The open-topped case of a 27 kg battery pack slides on rails into a 450 by 88.9 mm rack space in a dry room, and needs 363 mm² of rear venting. From the rear face's centre line and underside (x right, y forward, z up, mm), a 1 mm cover with skirts down to z 70.5 takes M3 screws behind at x ±117.2, z 79 and x ±211.7, z 74.6, and beside at y 86, 294 and 502, z 78; a 22.4 by 17.8 breaker nose sits at x -123.1, z 54.7, and port bodies of 19.3 by 22.9 at x -54.5 and 47.5, z 52, with M3 screws at (5.7, ±11.2) from their centres. Battery guides, passing on a 530 N knock, are riveted down at x ±129.2, y 115.65, 339.65 and 563.65 and to the sides at y 101.5 and 577.8, z 14 and 52, rack ears take M4 screws at y 536 and 558, z 31.5 and 55.5, and 3,000 cases are needed yearly. Press-in M4 studs in the floor hold the stop wall behind the battery tray at x ±85, y 80.5, a terminal block at x 106 and 144, y 43, and the earth lugs at x -8, y 58. The breaker's steel saddle stands inside the rear wall on countersunk M3 screws at x -131.2, z 38.45 and 70.95, and is earthed through its feet.

One blank of 1.2 mm DC01 steel gives floor, sides and rear wall, turret punched, folded and powder coated. Masks keep the powder off the studs, the nuts' threads and the inside of the rear wall under the saddle's feet, from x -148.7 to -113.7 and z 33.5 to 75.9, since the earth path needs bare steel there. The rear wall folds up from the floor, so only the two rear corners need joining: 9.3 mm flanges from the sides wrap over it and take two countersunk rivets each.

The sides step in by 1.25 mm above z 64, which lets the cover's skirts lie flush at 438 mm overall with 0.25 mm for powder and bend tolerance. Slits at the rear end of the step free it from the corner.

Sixty-four 4 mm vents leave 749 mm² under 0.07 mm of powder, twice the need. Screws go into clinch nuts, since 1.2 mm holds too little thread. Rivet holes are 3.3 mm for 3 mm rivets, so that they still pass once coated. The rivets are countersunk from outside, which keeps the floor smooth on the rails.

The model, in FreeCAD:

```python
"""Chassis."""

import FreeCAD as App
import Part
from FreeCAD import Vector
from math import cos, radians, tan

WIDTH, HEIGHT = 438, 87
LENGTH = 588  # steel body without the bezel
T = 1.2
COVER_T = 1
GUIDE_T = 1.5
HALF, MID_Z = WIDTH / 2, HEIGHT / 2
FIT = 0.25  # between nested sheets, for powder and bend tolerance
JOGGLE_FACE = HALF - COVER_T - FIT
SIDE_H, REAR_H, REAR_HALF, RELIEF = 70, 84.8, 216.4, 3
WRAP_W, WRAP_Z, WRAP_R = 9.3, 3, 2.5  # side flanges over the rear wall
WRAP_RIVET_X, WRAP_RIVET_Z = 213.3, (19, 60)
JOGGLE_Y, JOGGLE_ANGLE, SLIT_W, SLIT_Z = 16, 12, 2, 62  # sides step in under the cover
VENT_D, VENT_PITCH, VENT_COUNT, VENT_AT = 4, 8, 8, (129.8, 43.2)
LIP_Z = 79
LOBE_X = 117.2
TAB_AT = (211.7, 74.6)
SKIRT_SCREW_Z, SKIRT_SCREW_PITCH = 78, 208
SINK_D, SINK_HOLE = 5.5, 3.8  # for an undercut M3 head, which ends within the sheet
RIVET_HOLE = 3.3
RIVET_HEAD = 5.8
RIVET_CONE = 120
CLINCH_M3, CLINCH_M4 = 4.2, 5.4  # holes for self-clinching nuts
BREAKER_X, BREAKER_Z, BREAKER_SCREWS = -131.2, 54.7, 32.5
WINDOW = (23, 18.4)
PIVOT_X = 8.1
PORT_X, PORT_Z = (-54.5, 47.5), 52
SHROUD_WALL = 1.15
SHROUD_R = 1.5
PORT_PLAY = 0.25
PORT_SCREWS = [(5.7, 11.2), (5.7, -11.2)]
CAVITY, CAVITIES = (8, 9.8), [(-4.5, 5.4), (-4.5, -5.4), (4.5, 0)]
CELL_L = 151
CELL_H = 94
PER_ROW = 3
LANE, CELL_PLAY = 45, 0.75  # play on each side: a battery 1.5 mm oversize still goes in
CELL_PITCH = CELL_L + 2 * CELL_PLAY + T
PULL_W = 24
TRAY_END = PER_ROW * CELL_PITCH / 2  # middle of the end walls
PULL_FACE = TRAY_END + PULL_W + T / 2
TRAY_SIDE = LANE / 2 + CELL_H + CELL_PLAY + T / 2
GUIDE_PLAY = 1
GUIDE_RIVET_IN, GUIDE_RIVET_Z, GUIDE_RIVET_PITCH = 9, (14, 52), 224  # the front floor rivets hold up the edge that the tray is drawn over
WALL_STUD = (85, 12)
DOCK_GAP = 8  # between the tray's rear wall and the stop wall
GUIDE_X = TRAY_SIDE + (T + GUIDE_T) / 2 + GUIDE_PLAY
RETAINER_Y = LENGTH - T
TRAY_Y = RETAINER_Y - PULL_FACE
STOP_Y = TRAY_Y - TRAY_END - T / 2 - DOCK_GAP
BAY_L = RETAINER_Y - STOP_Y
BAY_Y = STOP_Y + BAY_L / 2
BLOCK = (56, 24, 28)
BLOCK_AT = (125, 43)
FOOT_L = 14
STUD_AT = (-8, 58)
EAR_SCREW_Y = (30, 52)
EAR_SCREW_Z = 12
SIDES = (-1, 1)

# Rear wall, as (x, z)
WRAP_SEATS = [(s * WRAP_RIVET_X, z) for s in SIDES for z in WRAP_RIVET_Z]
LIP_SEATS = [(s * x, z) for s in SIDES for x, z in (TAB_AT, (LOBE_X, LIP_Z))]
PORT_SEATS = [(x + dx, PORT_Z + dz) for x in PORT_X for dx, dz in PORT_SCREWS]
SUNK_SEATS = [(BREAKER_X, BREAKER_Z + s * BREAKER_SCREWS / 2) for s in SIDES]
# Sides, as (y, z)
SKIRT_SEATS = [(LENGTH / 2 + i * SKIRT_SCREW_PITCH, SKIRT_SCREW_Z) for i in (-1, 0, 1)]
EAR_SEATS = [(LENGTH - y, MID_Z + i * EAR_SCREW_Z) for y in EAR_SCREW_Y for i in SIDES]
SIDE_RIVETS = [(BAY_Y + s * (BAY_L / 2 - GUIDE_RIVET_IN), z) for s in SIDES for z in GUIDE_RIVET_Z]
# Floor, as (x, y)
FLOOR_RIVETS = [(s * (GUIDE_X + GUIDE_RIVET_IN), BAY_Y + i * GUIDE_RIVET_PITCH) for s in SIDES for i in (-1, 0, 1)]
WALL_STUDS = [(s * WALL_STUD[0], STOP_Y - WALL_STUD[1]) for s in SIDES]
BLOCK_STUDS = [(BLOCK_AT[0] + s * (BLOCK[1] + FOOT_L) / 2, BLOCK_AT[1]) for s in SIDES]

X, Y, Z = Vector(1, 0, 0), Vector(0, 1, 0), Vector(0, 0, 1)


def section(normal, t, *path):
    """Section of a sheet that is folded along this middle line."""

    def beside(point, along):
        """Point on the left face of the sheet."""
        return point + normal.cross(along) * (t / 2)

    edges = []
    at = beside(path[0], (path[0] - path[1]).normalize())
    # Up one face and back down the other
    for run in (path, path[::-1]):
        first = beside(run[0], (run[1] - run[0]).normalize())
        edges.append(Part.LineSegment(at, first).toShape())
        at = first
        for before, corner, after in zip(run, run[1:], run[2:]):
            into, out = (corner - before).normalize(), (after - corner).normalize()
            half_angle = into.getAngle(out) / 2
            setback = 1.5 * t * tan(half_angle)
            start = beside(corner - into * setback, into)
            end = beside(corner + out * setback, out)
            inward = (out - into).normalize()
            centre = corner + inward * (1.5 * t / cos(half_angle))
            middle = centre - inward * (start - centre).Length
            edges.append(Part.LineSegment(at, start).toShape())
            edges.append(Part.Arc(start, middle, end).toShape())
            at = end
        last = beside(run[-1], (run[-1] - run[-2]).normalize())
        edges.append(Part.LineSegment(at, last).toShape())
        at = last
    return Part.Face(Part.Wire(edges))


def channel(y, t, *right):
    """Symmetric folded section, given by its right half."""
    points = [(-x, z) for x, z in reversed(right)] + list(right)
    return section(Y, t, *[Vector(x, y, z) for x, z in points])


def shroud_outline(margin):
    """The three cavities of a port, with a margin round them."""
    w, h = CAVITY[0] + 2 * margin, CAVITY[1] + 2 * margin
    boxes = [Part.makeBox(w, T, h, Vector(x - w / 2, 0, z - h / 2)) for x, z in CAVITIES]
    block = boxes[0].multiFuse(boxes[1:]).removeSplitter()
    return block.makeFillet(SHROUD_R, [e for e in block.Edges if e.BoundBox.YLength > T / 2])


def countersunk(point, into, hole, head, angle):
    """Countersunk hole from this point on the outer face."""
    sink = (head - hole) / 2 / tan(radians(angle / 2))
    cone = Part.makeCone(head / 2, hole / 2, sink, point, into)
    return cone.fuse(Part.makeCylinder(hole / 2, 3 * T - sink, point + into * sink, into))


side, floor, wrap = HALF - T / 2, T / 2, -T / 2 - FIT
lip = JOGGLE_FACE - T / 2
ramp = (side - lip) / tan(radians(JOGGLE_ANGLE))

# Flanges that wrap over the rear wall
flange = section(
    Z, T, Vector(HALF - WRAP_W, wrap, WRAP_Z), Vector(side, wrap, WRAP_Z), Vector(side, RELIEF, WRAP_Z)
).extrude(Z * (SIDE_H - WRAP_Z))
corners = [
    e for e in flange.Edges
    if e.BoundBox.XMax < HALF - WRAP_W + 0.01 and e.BoundBox.ZLength < 0.01
]
flange = flange.makeFillet(WRAP_R, corners)

# Floor and sides, slit where the joggle begins
rear_sides = channel(JOGGLE_Y, T, (side, floor), (side, SIDE_H)).extrude(Y * (RELIEF - JOGGLE_Y))
slit = Part.makeBox(WIDTH + 2, SLIT_W, HEIGHT, Vector(-HALF - 1, JOGGLE_Y - SLIT_W, SLIT_Z))
body = channel(
    LENGTH, T, (side, floor), (side, SIDE_H - ramp), (lip, SIDE_H), (lip, REAR_H)
).extrude(Y * (JOGGLE_Y - LENGTH))

# Rear wall with vents, breaker window and port openings
rear = section(
    X, T, Vector(-REAR_HALF, T / 2, REAR_H), Vector(-REAR_HALF, T / 2, floor), Vector(-REAR_HALF, RELIEF, floor)
).extrude(X * (2 * REAR_HALF))
steps = [(i - (VENT_COUNT - 1) / 2) * VENT_PITCH for i in range(VENT_COUNT)]
vents = [
    Part.makeCylinder(VENT_D / 2, T, Vector(VENT_AT[0] + dx, 0, VENT_AT[1] + dz), Y)
    for dx in steps for dz in steps
]
window = Part.makeBox(
    WINDOW[0], T, WINDOW[1],
    Vector(BREAKER_X + PIVOT_X - WINDOW[0] / 2, 0, BREAKER_Z - WINDOW[1] / 2),
)
port = shroud_outline(SHROUD_WALL + PORT_PLAY)
ports = [port.translated(Vector(x, 0, PORT_Z)) for x in PORT_X]
rear = rear.cut(vents + [window] + ports)

chassis = rear_sides.cut(slit).multiFuse([
    body,
    flange,
    flange.mirror(Vector(0, 0, 0), X),
    rear,
]).removeSplitter()

# Fixings
rear_nuts = [Part.makeCylinder(CLINCH_M3 / 2, T, Vector(x, 0, z), Y) for x, z in LIP_SEATS + PORT_SEATS]
skirt_nuts = [Part.makeCylinder(CLINCH_M3 / 2, 2 * WIDTH, Vector(-WIDTH, y, z), X) for y, z in SKIRT_SEATS]
ear_nuts = [Part.makeCylinder(CLINCH_M4 / 2, 2 * WIDTH, Vector(-WIDTH, y, z), X) for y, z in EAR_SEATS]
studs = [Part.makeCylinder(2, T, Vector(x, y, 0)) for x, y in [STUD_AT, *BLOCK_STUDS, *WALL_STUDS]]
chassis = chassis.cut(rear_nuts + skirt_nuts + ear_nuts + studs)

rivet_seats = [(Vector(x, -T - FIT, z), Y) for x, z in WRAP_SEATS]
rivet_seats += [(Vector(s * HALF, y, z), X * -s) for s in SIDES for y, z in SIDE_RIVETS]
rivet_seats += [(Vector(x, y, 0), Z) for x, y in FLOOR_RIVETS]
rivets = [countersunk(point, into, RIVET_HOLE, RIVET_HEAD, RIVET_CONE) for point, into in rivet_seats]
screws = [countersunk(Vector(x, 0, z), Y, SINK_HOLE, SINK_D, 90) for x, z in SUNK_SEATS]
chassis = chassis.cut(rivets + screws)

result = chassis
Part.show(result)
```
